Purpose: close the upper left side of a robot's screen column and carry an emergency stop button.

Depths are from the column's front face, heights from the floor.

- The column is 155 mm deep and ends at 1,410 mm.
- M4 threads at depths 16 and 139, at heights 860, 1,120 and 1,380.
- A lower panel meets this one at a slanted seam, from 763 mm at the front to 829 mm at the back, and must come off by itself.
- Button: standard 22 mm control with a red head on a yellow collar 52 mm across, a 3.2 mm key notch and a nut 27 mm across flats behind.
- Inside, an upright fills depths 2 to 62, and a folded edge begins at 130.
- The button belongs between 1,000 and 1,300 mm high, and may be struck with 200 N.
- 200 a year, each in a signal colour.

The threads and the flat side call for a flat sheet; what needs thought is the button. I use 2 mm 5052, laser-cut and powder coated red; the button's yellow collar sets its red head off from the sheet.

The button sits 81 mm back and 1,170 mm up. Its nut, 31 mm across corners, then clears the upright by about 3 mm and stays well away from the folded edge. It is also only 50 mm above a pair of screws. The hole is 22.3 mm with the key notch on top, so the button can't turn.

A 200 N blow bends the sheet across the 123 mm between the screw rows: 200 × 0.123 / 4 = 6.2 N·m. A 100 mm strip less the hole has 78 × 2² / 6 = 52 mm³, so about 118 MPa, which 5052-H32 bears without yielding.

The edges stay 3 mm inside the column's front and back. The lower edge follows the seam with 2 mm, half of a 4 mm gap, so the panel below lifts out freely.

The model, in CadQuery:

```python
"""Stop panel, drawn flat: x runs toward the column's back, with the column's front face at x = 165; y is the height from the floor, and z = 0 the outer face."""

import cadquery as cq

CLEAR = {3: 3.4, 4: 4.5, 5: 5.5, 6: 6.6, 8: 9}
PANEL_HOLE = 22.3
PANEL_KEY = (3.2, 24.1)
SKIN = 2  # sheet thickness
COLUMN_FRONT = 165
COLUMN_BACK = 320
COLUMN_TOP = 1410
RETURN_SCREW = 16
SPLIT_Z, SPLIT_GAP = (763, 829), 4
UPPER_SCREW_Z = (860, 1120, 1380)
SIDE_STOP_AT = (246, 1170)


def panel_holes(panel, points):
    """For 22 mm controls, each with its key notch above."""
    width, height = PANEL_KEY
    notch = height - PANEL_HOLE / 2
    return (
        panel
        .pushPoints(points)
        .circle(PANEL_HOLE / 2)
        .cutBlind(SKIN)
        .pushPoints([(x, y + notch / 2) for x, y in points])
        .rect(width, notch)
        .cutBlind(SKIN)
    )


SIDE_SCREW_Y = (COLUMN_FRONT + RETURN_SCREW, COLUMN_BACK - RETURN_SCREW)


def side_panel(front_z, back_z, screws):
    """A flat panel between the given heights at its front and its back edge."""
    front, back = COLUMN_FRONT + 3, COLUMN_BACK - 3
    return (
        cq.Workplane("XY")
        .polyline([(front, front_z[0]), (back, back_z[0]), (back, back_z[1]), (front, front_z[1])])
        .close()
        .extrude(SKIN)
        .edges("|Z")
        .fillet(1.5)
        .pushPoints([(y, z) for y in SIDE_SCREW_Y for z in screws])
        .circle(CLEAR[4] / 2)
        .cutBlind(SKIN)
    )


def upper_panel():
    return side_panel(*((z + SPLIT_GAP / 2, COLUMN_TOP) for z in SPLIT_Z), UPPER_SCREW_Z)


result = panel_holes(upper_panel(), [SIDE_STOP_AT])
```
